A robot's lower arm has two parallel cast-iron sides. Only one is driven at the shoulder; the other hangs on bearings. This part ties them together, so that both carry the elbow.

Datum: the shoulder axis at mid-width; x to the arm's rear, y across, z along the arm.
- The sides' machined faces lie at y = ±167.
- Each has four M10 threads, 20 mm deep, at x = 83, z = 715, 775, 835 and 895, and two reamed 10 mm holes, 13 mm deep, at x = 83, z = 745 and 865.
- Each joint carries about 6 kN of shear at the shoulder's peak torque, reversing.
- Cable-channel covers lie on the same faces in front of x = 18; keep behind them.
- The faces end at x = 108 and z = 934; a wider cover ends at z = 668.
- Screws are driven from the rear, between the sides.
- 300 a year.

The web must be stiff in shear, and its screws must be driven from behind. That suggests an open box: a front wall, a rim round it and a flange at each end, with the rear left open for the tools.

Ductile iron matches the sides' stiffness, and sand casting suits 300 a year. Cast with the open side up, the hollow needs no core, but only because its walls have draft. Straight walls, up to 71 mm deep, would tear the sand as the pattern is drawn. So they have 1.2°, as on the outside, and the hollow narrows toward the front wall by up to 1.5 mm a side.

The box spans 334 mm between the machined flange faces, z = 680 to 930 and x = 21 to 105. Its front wall is 7 mm thick and sweeps back 42 mm in the middle. The flanges are 13 mm thick, machined inside as well, so the screw heads seat flat. Four M10 class 12.9 screws clamp with about 45 kN each; at a friction of 0.15 they hold 27 kN, against 6 needed.

Two 10 mm reamed holes a side set the arm sides' alignment. The front corners are bevelled away from the channel covers. Two 70 mm holes, with the same draft, lighten the wall.

CAD program (build123d, mm):

```python
"""Cross web."""

import math
from functools import cache
from typing import NamedTuple
from build123d import *

STOCK, DRAFT = 3, 1.2  # on machined faces of castings; degrees
PITCH = {3: 0.5, 4: 0.7, 5: 0.8, 6: 1, 8: 1.25, 10: 1.5, 12: 1.75, 16: 2, 17: 1, 18: 1.5, 23: 1, 30: 1.5, 36: 1.5, 40: 1.5}
CLEARANCE = {3: 3.4, 4: 4.5, 5: 5.5, 6: 6.6, 8: 9, 10: 11, 12: 13.5, 16: 17.5, 20: 22}
X, Y, Z = Vector(1, 0, 0), Vector(0, 1, 0), Vector(0, 0, 1)


def facing(way, x=0, y=0, z=0):
    """The plane through a point that looks along way."""
    return Plane((x, y, z), x_dir=Y if abs(way.X) > 0.99 else (X - way * way.X).normalized(), z_dir=way)


def rounded_corners(points):
    """For each corner (u, v) or (u, v, radius): where its rounding starts, its middle, and where it ends."""
    out = []
    for before, here, after in zip(points[-1:] + points[:-1], points, points[1:] + points[:1]):
        corner, radius = Vector(*here[:2]), here[2] if len(here) > 2 else 0
        a, b = (Vector(*before[:2]) - corner).normalized(), (Vector(*after[:2]) - corner).normalized()
        half = math.radians(a.get_angle(b)) / 2
        leg = radius / math.tan(half)
        out.append((corner + a * leg, corner + (a + b).normalized() * (radius / math.sin(half) - radius) if radius else None, corner + b * leg))
    return out


def outline(points, on=Plane.XY):
    """A sketch of straight sides and rounded corners."""
    corners, edges = rounded_corners(list(points)), []
    for (start, middle, end), following in zip(corners, corners[1:] + corners[:1]):
        if middle is not None:
            edges.append(Edge.make_three_point_arc(start, middle, end))
        if (following[0] - end).length > 1e-6:
            edges.append(Edge.make_line(end, following[0]))
    return on * Face(Wire(edges))


def oblong(u0, u1, v0, v1, radius=0):
    return [(u0, v0, radius), (u1, v0, radius), (u1, v1, radius), (u0, v1, radius)]


def inset(points, by):
    """An anticlockwise outline, moved inward."""
    out = []
    for before, here, after in zip(points[-1:] + points[:-1], points, points[1:] + points[:1]):
        corner, radius = Vector(*here[:2]), here[2] if len(here) > 2 else 0
        a, b = Z.cross((corner - Vector(*before[:2])).normalized()), Z.cross((Vector(*after[:2]) - corner).normalized())
        moved = corner + (a + b) * (by / (1 + a.dot(b)))
        out.append((moved.X, moved.Y, max(radius - math.copysign(by, a.cross(b).Z) * math.copysign(1, by), 0) if radius else 0))
    return out


def pad(points, on, height, draft=0, both=False, mode=Mode.ADD):
    """Extrudes an anticlockwise outline from a plane, with draft if it is cast."""
    if not draft:
        return extrude(outline(points, on), height, dir=on.z_dir, both=both, mode=mode)
    top = inset(points, abs(height) * math.tan(math.radians(draft)))
    sections = [outline(top, on.offset(-height))] * both + [outline(points, on), outline(top, on.offset(height))]
    return loft(sections, ruled=True, mode=mode)


def spin(points, on=Plane.XY, mode=Mode.ADD):
    """Revolves a section (radius, height) about a plane's normal."""
    return revolve(outline(points, Plane(on.origin, on.x_dir, -on.y_dir)), Axis(on.origin, on.z_dir), mode=mode)


def disc(on, across, low, high, bore=0, mode=Mode.ADD):
    return spin(oblong(bore / 2, across / 2, low, high), on, mode)


def skim(points, on, height=2 * STOCK):
    """Machines a face down to a plane."""
    pad(points, on, height, mode=Mode.SUBTRACT)


class Holes(NamedTuple):
    """Like holes, drilled into a face that looks along way."""
    way: Vector
    spots: list
    d: float
    depth: float
    kind: str = "drilled"  # or tapped, reamed
    through: bool = True
    counterbore: tuple = ()  # across, deep
    countersink: float = 0
    above: float = 0  # metal that may stand over the spots
    onward: float = None  # drilled on so far past the thread or the reamer
    fine: float = 0  # the pitch of a fine thread

    @property
    def pitch(self):
        return self.fine or PITCH[self.d] if self.kind == "tapped" else 0

    @property
    def core(self):
        return {"tapped": round((self.d - self.pitch) * 10 + 0.1) / 10, "reamed": self.d - 0.2}.get(self.kind, self.d)

    @property
    def drilled(self):
        usual = 0 if self.through else {"tapped": 3 * self.pitch, "reamed": 1.5}.get(self.kind, 0)
        return self.depth + (usual if self.onward is None else self.onward)

    def section(self):
        mouth = [(self.d / 2, self.above)]
        if self.counterbore:
            mouth = [(self.counterbore[0] / 2, self.above), (self.counterbore[0] / 2, -self.counterbore[1]), (self.d / 2, -self.counterbore[1])]
        if self.countersink:
            mouth = [(self.countersink / 2, 0), (self.d / 2, (self.d - self.countersink) / 2)]
        if self.through:
            return [(0, self.above), *mouth, (self.d / 2, -self.depth), (0, -self.depth)]
        step = [(self.core / 2, -self.depth), (self.core / 2, -self.drilled)] if self.drilled > self.depth else []
        return [(0, self.above), *mouth, (self.d / 2, -self.depth), *step, (0, -self.drilled - self.core / 2 * math.tan(math.radians(20)))]

    def seats(self):
        """Where the screws' heads bear."""
        return [facing(self.way, *(spot - self.way * (self.counterbore[1] if self.counterbore else 0))).location for spot in self.spots]

    def from_behind(self):
        return self._replace(way=-self.way, spots=[spot - self.way * self.depth for spot in self.spots])

    def threads(self):
        return [{"male": False, "d": self.d, "pitch": self.pitch, "from": list(spot), "to": list(spot - self.way * self.depth)} for spot in self.spots]


def clear(way, spots, size, depth, **more):
    return Holes(way, [Vector(s) for s in spots], CLEARANCE[size], depth, **more)


def reamed(way, spots, d, depth, through=False, **more):
    return Holes(way, [Vector(s) for s in spots], d, depth, "reamed", through, **more)


def drill(*groups):
    for holes in groups:
        tool = Solid.revolve(outline(holes.section(), Plane.XZ), 360, Axis.Z)
        add([facing(holes.way, *spot).location * tool for spot in holes.spots], mode=Mode.SUBTRACT)


TRUNK_FACE = 167
WEB_FROM, WEB_TO, WEB_FRONT, WEB_BACK, WEB_HOLLOW, WEB_WALL, WEB_FLANGE, WEB_ROW = 680, 930, 21, 105, 42, 7, 13, 83
WEB_BOLTS, WEB_DOWELS = [(WEB_ROW, s) for s in (715, 775, 835, 895)], [(WEB_ROW, s) for s in (745, 865)]


def handed(points, hand):
    return [(hand * p[0], *p[1:]) for p in points][::hand]


WEB_INSIDE, WEB_MIDDLE, WEB_WINDOWS = TRUNK_FACE - WEB_FLANGE, (WEB_FROM + WEB_TO) / 2, (60, 70)  # two lightening holes
WEB_BAR, WEB_BAR_HIGH = oblong(60, 150, WEB_TO - 42, WEB_TO - 28, 6), 4  # one on each side of its front
WEB_FRONT_HOLES = Holes(-X, [Vector(WEB_FRONT + 18, y, WEB_TO - 54) for y in (-110, 110)], 6, 18)
WEB_HOLES = {s: clear(Y * s, [(x, s * TRUNK_FACE, along) for x, along in WEB_BOLTS], 10, WEB_FLANGE) for s in (-1, 1)}
WEB_DOWEL_HOLES = {s: reamed(Y * s, [(x, s * TRUNK_FACE, along) for x, along in WEB_DOWELS], 10, WEB_FLANGE, True) for s in (-1, 1)}


def cut_hollow(wall):
    """The web's front sweeps from one side to the other."""
    radius = ((TRUNK_FACE - 6) ** 2 + WEB_HOLLOW ** 2) / (2 * WEB_HOLLOW)
    disc(facing(Z, WEB_FRONT + WEB_HOLLOW - radius), 2 * (radius + wall), WEB_FROM - 1, WEB_TO + 1, mode=Mode.SUBTRACT)


@cache
def web_skin():
    with BuildPart() as skin:
        pad(oblong(-TRUNK_FACE - 4, TRUNK_FACE + 4, WEB_FROM, WEB_TO, 5), Plane.YZ.offset(WEB_BACK + STOCK), WEB_FRONT - WEB_BACK - STOCK, DRAFT)
        with BuildPart(mode=Mode.PRIVATE) as bars:
            for s in (-1, 1):
                pad(handed(WEB_BAR, s), Plane.YZ.offset(WEB_FRONT + WEB_HOLLOW), -WEB_HOLLOW, 2)
            cut_hollow(-WEB_BAR_HIGH)
        cut_hollow(0)
        add(bars.part)
        for s in (-1, 1):
            pad([(WEB_FRONT - 1, s * (TRUNK_FACE - 4)), (WEB_FRONT + 7, s * (TRUNK_FACE + 4)), (WEB_FRONT - 1, s * (TRUNK_FACE + 4))], facing(Z, z=WEB_FROM - 1), WEB_TO - WEB_FROM + 2, mode=Mode.SUBTRACT)
    return skin.part


@cache
def web_room():
    """The hollow and its windows narrow toward the front, so that the pattern leaves the sand whole"""
    with BuildPart() as room:
        pad(oblong(2 - WEB_INSIDE, WEB_INSIDE - 2, WEB_FROM + 9, WEB_TO - 9, 10), Plane.YZ.offset(WEB_BACK + 8), WEB_FRONT - WEB_BACK - 8, DRAFT)
        cut_hollow(WEB_WALL)
        r = WEB_WINDOWS[1] / 2
        for y in (-WEB_WINDOWS[0], WEB_WINDOWS[0]):
            pad(oblong(y - r, y + r, WEB_MIDDLE - r, WEB_MIDDLE + r, r), Plane.YZ.offset(WEB_FRONT + WEB_HOLLOW + WEB_WALL), -WEB_HOLLOW - WEB_WALL, DRAFT)
    return room.part


with BuildPart() as web:
    add(web_skin())
    add(web_room(), mode=Mode.SUBTRACT)
    skim(oblong(-TRUNK_FACE - 6, TRUNK_FACE + 6, WEB_FROM - 1, WEB_TO + 1), Plane.YZ.offset(WEB_BACK))
    pad(oblong(-WEB_INSIDE, WEB_INSIDE, WEB_FROM + 10, WEB_TO - 10, 9), Plane.YZ.offset(WEB_ROW - 11), 40, mode=Mode.SUBTRACT)
    for s in (-1, 1):
        pad(oblong(WEB_FRONT - 1, WEB_BACK + 1, WEB_FROM - 1, WEB_TO + 1), Plane.XZ.offset(s * TRUNK_FACE), s * 6, mode=Mode.SUBTRACT)
    drill(*WEB_HOLES.values(), *WEB_DOWEL_HOLES.values(), WEB_FRONT_HOLES)

result = web.part
```
